- Closes the open outer end of a wheel-bearing cartridge, keeps grease in and lets it be topped up.
- Datum: the cartridge's outer face, a flange of 230 mm diameter with a central bore of 120.
- Four M12 bolts pass through the flange on a rectangle of 90 by 176. The cover shares them.
- Two M10 jacking threads in the flange, 99 mm either side of centre on the 176 direction, must stay usable with the cover on.
- Inside, the bearing's face lies 6 mm and the axle's end 7 mm below the datum. The cartridge takes all axle thrust.
- Grease nipple: M8 x 1, thread 5.5 long.
- Dust and scale outside. 36 a year.

The bearing pushes on the cartridge and not on the cover. But the bolts that hold the cartridge against this thrust have their heads on the cover, so it is squeezed under them; 8 mm of C45 bears that, and is stiff enough to clamp a film of sealant. It is turned from a slice of bar, with pilot and joint face in one chucking so that they run true.

The outside matches the flange at 230. A pilot of 119.9 by 2 mm centres it in the 120 bore and stays 4 mm clear of the bearing and 5 mm clear of the axle.

Four 13.5 mm holes take the cartridge's own bolts, so the cover needs none of its own. Two 11 mm holes let the M10 jacking screws through, and the cartridge can be pushed out with its cover on.

The nipple's M8 x 1 thread goes through the middle, where pilot and plate together are 10 mm thick, and feeds grease into the space in front of the axle and bearing.

The part in CadQuery (millimetres):

```python
"""Cartridge cover. Closes a blind cartridge, on flange sealant and under the cartridge's own bolts, and carries the grease nipple."""

import cadquery as cq

CLEAR = {5: 5.5, 6: 6.6, 8: 9, 10: 11, 12: 13.5, 16: 17.5, 20: 22, 24: 26}  # ISO 273 medium
LEAD_IN = 1
SPIGOT_PLAY = 0.1
CARTRIDGE_D = 230
RELIEF_D = 120
COVER_T, PILOT_L = 8, 2  # a blind cartridge's cover comes off, so that a press sleeve reaches the inner ring
CARTRIDGE_BOLTS = (90, 176)  # up, and along the rail
FORCING_HOLES = [(0, -99), (0, 99)]  # M10, to push a cartridge out
NIPPLE_D = 8

rim = cq.Workplane("XY").circle(CARTRIDGE_D / 2).extrude(COVER_T).faces("|Z").edges().chamfer(LEAD_IN)
pilot = (
    cq.Workplane("XY")
    .circle((RELIEF_D - SPIGOT_PLAY) / 2)
    .extrude(-PILOT_L)
    .faces("<Z")
    .edges()
    .chamfer(0.5)
)
forcing = CLEAR[10]

result = (
    rim.union(pilot)
    .faces(">Z")
    .workplane(origin=(0, 0, 0))
    .hole(NIPPLE_D)
    .rarray(*CARTRIDGE_BOLTS, 2, 2)
    .hole(CLEAR[12])
    .pushPoints(FORCING_HOLES)
    .hole(forcing)
)
```
